Sliding this bolt 3 mm stops a handcuff's pawl from lifting. Datum: the bolt's rear end when off, on the cavity's back wall; x along the slide, the lock lying toward −y.
- Cavity: back wall y = 0; end stops x = 0 and 34; plates 4.2 mm apart.
- Pawl lug: x 25.5 to 27.5, top at y = −4.85. Off, it must rise 2 mm; on, 0.4 mm at most.
- Spring, on the pawl: lies between x = 6.1 and 25.3, up to y = −4.2. Its hump at x = 19 presses toward the wall at y = −2.5 with about 4 N, and must hold the bolt in both places.
- A 1.3 mm pin, entering behind the rear end at y = −2.5, sets it. It must not be possible to draw it back there.
- Key at (33.2, −6.5): barrel to 3.5 mm; its bit, reaching 3 to 3.75 mm, pushes the front end back.
- Oiled, unsealed. 200,000 a year.

The bolt is a bar 31 mm long and 4.45 mm high, filling the cavity less its 3 mm stroke. Two recesses, 2 mm deep, do the work. The long one clears the spring. The short one, 3.5 mm wide, stands over the lug when the bolt is off. Between them a 2.2 mm land moves over the lug when it is on and, as the spring presses the bolt to the wall, leaves 0.4 mm of lift. That is all that is allowed, so the bar's height may run from 4.45 to 4.55 mm, but not under.

In the long recess a small ridge with 45 degree flanks has to pass the spring's hump, so the bolt stays in either place. The rear end is plain, so a pin can push it but finds nothing to pull. A 0.25 mm relief at the front leaves at least 0.45 mm to the key's barrel.

Over the recesses the bar is only 2.45 mm high against 3.8 mm of thickness, which blanks badly. It is sintered steel instead, hardened and blackened, with oil in its pores. At 3.8 mm it has 0.4 mm of end play for the scatter of pressing.

The model, in FreeCAD:

```python
"""Bolt. The double-lock bolt, unset. Once it is set, a pin reaches only its plain end, which it can push but not pull back.

Drawn from the cuff's pivot, at (16, -78.3) from the brief's datum, then moved to that datum.
"""

import math

import FreeCAD as App
import Part
from FreeCAD import Vector

END_R, STEP_R = 0.5, 0.3  # rounded ends and steps of the small pieces
TOOTH_R = 0.2
BACK_Y = 78.3
BOLT_L, BOLT_H, BOLT_PLAY, STROKE = 31, 4.5, 0.05, 3
BOLT_T = 3.8  # as pressed, the thickest bolt still slides between the closest plates
BOLT_AT = Vector(-16, BACK_Y, 0)
WAIST, GATE = (-13, 6.2, 2), (8.4, 11.9, 2)  # from, to, depth: the bolt's room for the spring and the lug
KEYWAY = (GATE[1], BOLT_AT.x + BOLT_L, 0.25)  # and for the key's barrel
DETENT = Vector(3, BACK_Y - BOLT_H + WAIST[2], 0)
RIDGE_W, RIDGE_SLOPE = 1.5, 45  # the bolt's ridge must pass over the hump, to set it or to free it


def round_corners(body, radius, *places):
    corners = [
        min(body.Edges, key=lambda edge: edge.CenterOfMass.distanceToPoint(Vector(x, y, 0))) for x, y in places
    ]
    return body.makeFillet(radius, corners)


under, ridge = BACK_Y - BOLT_H, DETENT - Vector(STROKE / 2, 0, 0)
ridge_h = RIDGE_W / 2 * math.tan(math.radians(RIDGE_SLOPE))

outline = [
    (BOLT_AT.x, under),
    (WAIST[0], under),
    (WAIST[0], under + WAIST[2]),
    (ridge.x - RIDGE_W / 2, ridge.y),
    (ridge.x, ridge.y - ridge_h),
    (ridge.x + RIDGE_W / 2, ridge.y),
    (WAIST[1], under + WAIST[2]),
    (WAIST[1], under),
    (GATE[0], under),
    (GATE[0], under + GATE[2]),
    (GATE[1], under + GATE[2]),
    (KEYWAY[0], under + KEYWAY[2]),
    (KEYWAY[1], under + KEYWAY[2]),
    (BOLT_AT.x + BOLT_L, BACK_Y - BOLT_PLAY),
    (BOLT_AT.x, BACK_Y - BOLT_PLAY),
]
points = [Vector(x, y, -BOLT_T / 2) for x, y in outline]
bolt = Part.Face(Part.makePolygon(points + points[:1])).extrude(Vector(0, 0, BOLT_T))
bolt = round_corners(bolt, TOOTH_R, (ridge.x, ridge.y - ridge_h))
bolt = round_corners(bolt, END_R, (BOLT_AT.x, BACK_Y), (BOLT_AT.x + BOLT_L, BACK_Y))
bolt = round_corners(
    bolt, STEP_R, *[(x, under + y) for *span, depth in (WAIST, GATE) for x in span for y in (0, depth)]
)

result = bolt.translated(BOLT_AT * -1)
Part.show(result)
```
